Press a row of twelve power transistors onto a heat sink, evenly and for good. The datum is the row's line on the sink's face.

The cases are 16 x 21 and 5 thick, at 20.5 pitch, with their centres 5.5 below the line. They lie on an insulating sheet 0.3 thick, whose upper edge is 12 above the line. The sink has six M4 threads, 41 apart, on a line 18.5 above. A plastic frame round the transistors leaves an opening for your part's foot, 249 long, from 8 to 25.6 above the line. A circuit board hangs 13 off the sink.

Each case needs at least 20 N at its middle, although case heights differ a little. The sink cycles between frost and 85 °C. Two rows per product make 40,000 a year.

Twelve separate springs would mean twelve screws and much handling, so I make one comb from 0.8 mm 301 spring strip, with a finger for each transistor. Slots 9 wide leave fingers of 11.5, which bend on their own and follow each case's height.

The foot lies flat on the sink from about 14 to 24 above the line, clear of the insulating sheet, under six M4 screws. From there the strip rises to a crest about 9 off the sink, nearly 4 below the board, and comes down on the middle of the cases. That detour gives the finger length to spring.

The fingers must be bent further than they sit. With its free tip only 0.2 below the case's top, a finger would press with about 5 N, a quarter of the need. So the program draws the comb free, as it is made: its crest is bent 5.5 degrees further than it sits, and the free tips lie about 1 below the cases' tops. For that I estimate 27 N each; this has to be measured. Even with the full 18 mm reach as lever, 27 x 18 / 1.23 is about 395 MPa, which hard-rolled 301 bears easily. The bends are generous, at four times the thickness.

CAD program (FreeCAD, mm):

```python
"""Transistor clip. A comb on the sink at z = 0, with a finger for each transistor.
Drawn free, as it is made: its crest is bent 5.5 degrees further than it sits."""

import math
import FreeCAD as App
import Part
from FreeCAD import Vector


def spaced(count, pitch):
    return [(k - (count - 1) / 2) * pitch for k in range(count)]


CLEAR = {3: 3.4, 4: 4.5, 5: 5.5, 6: 6.6}
SWITCH_X = spaced(12, 20.5)
TO247 = (16, 21, 5)
SWITCH_DROP = 5.5
THERMAL_PAD_T = 0.3
CLIP_T = 0.8
CLIP_FREE = 5.5  # degrees that the crest is bent further than it sits
CLIP_SCREWS = [(x, 18.5) for x in spaced(6, 41)]


def slot(w, h, x, y, z):
    """An upright slot face, w wide and h long overall, centred on x, y."""
    r, s = w / 2, (h - w) / 2
    a, b = Vector(x + r, y - s, z), Vector(x + r, y + s, z)
    c, d = Vector(x - r, y + s, z), Vector(x - r, y - s, z)
    return Part.Face(Part.Wire([
        Part.LineSegment(a, b).toShape(),
        Part.Arc(b, Vector(x, y + s + r, z), c).toShape(),
        Part.LineSegment(c, d).toShape(),
        Part.Arc(d, Vector(x, y - s - r, z), a).toShape(),
    ]))


def outline(points):
    """A polygon in y, z through (u, v) or (u, v, corner radius)."""
    corners = [Vector(0, p[0], p[1]) for p in points]
    radii = [p[2] if len(p) == 3 else 0 for p in points]
    bends = []
    for k, (p, r) in enumerate(zip(corners, radii)):
        a = (corners[k - 1] - p).normalize()
        b = (corners[(k + 1) % len(corners)] - p).normalize()
        half = a.getAngle(b) / 2
        reach = r / math.tan(half)
        middle = p + (a + b).normalize() * (r / math.sin(half) - r)
        bends.append((p + a * reach, middle, p + b * reach))
    edges = []
    for k, (start, middle, end) in enumerate(bends):
        edges.append(Part.LineSegment(bends[k - 1][2], start).toShape())
        if radii[k]:
            edges.append(Part.Arc(start, middle, end).toShape())
    return Part.Face(Part.Wire(edges))


def folded(points, t, r):
    """The section of a strip t thick along a middle line, with inside bend radius r."""
    line = [Vector(0, y, z) for y, z in points]
    ways = [(b - a).normalize() for a, b in zip(line, line[1:])]
    edges = {1: [], -1: []}
    for p, a, b in zip(line, ways[:1] + ways, ways + ways[-1:]):
        mitre = Vector(1, 0, 0).cross(a + b) * (1 / (1 + a.dot(b)))
        turn = a.cross(b).x
        for hand, edge in edges.items():
            q = p + mitre * (hand * t / 2)
            edge.append((q.y, q.z) if abs(turn) < 1e-6 else (q.y, q.z, r if hand * turn > 0 else r + t))
    return outline(edges[-1] + edges[1][::-1])


foot, seat = CLIP_T / 2, THERMAL_PAD_T + TO247[2] + CLIP_T / 2
heel, root, crest, rise = 24, 12.5, 5, 9
across, down = crest + SWITCH_DROP, foot + rise - seat  # from the crest to the tip as it sits
reach, slant = math.hypot(across, down), math.atan2(down, across) + math.radians(CLIP_FREE)
tip = (crest - reach * math.cos(slant), foot + rise - reach * math.sin(slant))  # free

half_length = SWITCH_X[-1] + 6
section = folded([(heel, foot), (root, foot), (crest, foot + rise), tip], CLIP_T, 4 * CLIP_T)
section.translate(Vector(-half_length, 0, 0))
clip = section.extrude(Vector(2 * half_length, 0, 0))

slope = App.Placement(
    Vector(0, root, foot),
    App.Rotation(Vector(1, 0, 0), -math.degrees(math.atan2(rise, root - crest))),
)
gaps = [
    slot(9, 40, (a + b) / 2, -24, -20).extrude(Vector(0, 0, 40)).transformed(slope.toMatrix())
    for a, b in zip(SWITCH_X, SWITCH_X[1:])
]
holes = [Part.makeCylinder(CLEAR[4] / 2, CLIP_T, Vector(x, y, 0)) for x, y in CLIP_SCREWS]
clip = clip.cut(gaps + holes)

result = clip
Part.show(result)
```
